A full transformer is lifted by two lugs on its cover, and the tank hangs from the cover's edge bolts. Under each end of the cover we want a member that spreads the lug's pull along the end row of bolts. We need 400 a year.

Positions are from the cover's centre:

- A web 15.88 thick and 50 deep comes from under the lug along the centreline and ends at 591. It brings 7.3 kN upward.
- The end bolts stand at 648, at a pitch of 73.
- A thermometer pocket reaches out to 588.7.
- The tank's mouth has its end face at 608.65 and its sides at ±253.65. The cover is lowered into it by crane and may be 5.5 off centre.
- The core's clamps lie 153 below the cover.

The cover is steel, 6.35 thick. The member hangs in oil at up to 100 °C.

The pull arrives at one point, and the cover is too thin to carry it sideways to the bolts. A deep bar on edge, welded under the cover, does that. I saw it from S235 flat bar, 69.85 x 7.94.

Along the cover it is 470 long, opposite seven bolts of the end row, so each takes about 1 kN. With the reaction spread evenly, the stress in the middle is 7300 x 470/8 / (7.94 x 69.85²/6) = 66 MPa.

Its thickness is limited by the mouth. The inner face meets the web at 591 and the outer face lies at 599, nearly 10 from the tank. That exceeds the 5.5 by which the cover may be off.

Both ends are mitred by 20°, which shortens the lower edge to 419. On the way down, the rib enters the mouth with 44 free at each side, and the slopes guide it if it touches. At cover level 18.6 remains.

The part in FreeCAD (millimetres):

```python
"""End rib. Spreads a lug's pull along the end row of bolts; its mitred ends lead it into the tank's mouth.

Origin in the middle of the lower edge, 595 along the cover from its centre; z points up, and the cover's underside lies at z = 69.85.
"""

import math
import FreeCAD as App
import Part
from FreeCAD import Vector

BEAM = (44.45, 470, 50.8)
END_RIB = (7.94, BEAM[1], 69.85)
END_RIB_MITRE = 20

thickness, length, height = END_RIB
foot = length / 2 - height * math.tan(math.radians(END_RIB_MITRE))
x = -thickness / 2
side = Part.Face(Part.makePolygon([
    Vector(x, -foot, 0),
    Vector(x, foot, 0),
    Vector(x, length / 2, height),
    Vector(x, -length / 2, height),
    Vector(x, -foot, 0),
]))
rib = side.extrude(Vector(thickness, 0, 0))

result = rib
Part.show(result)
```
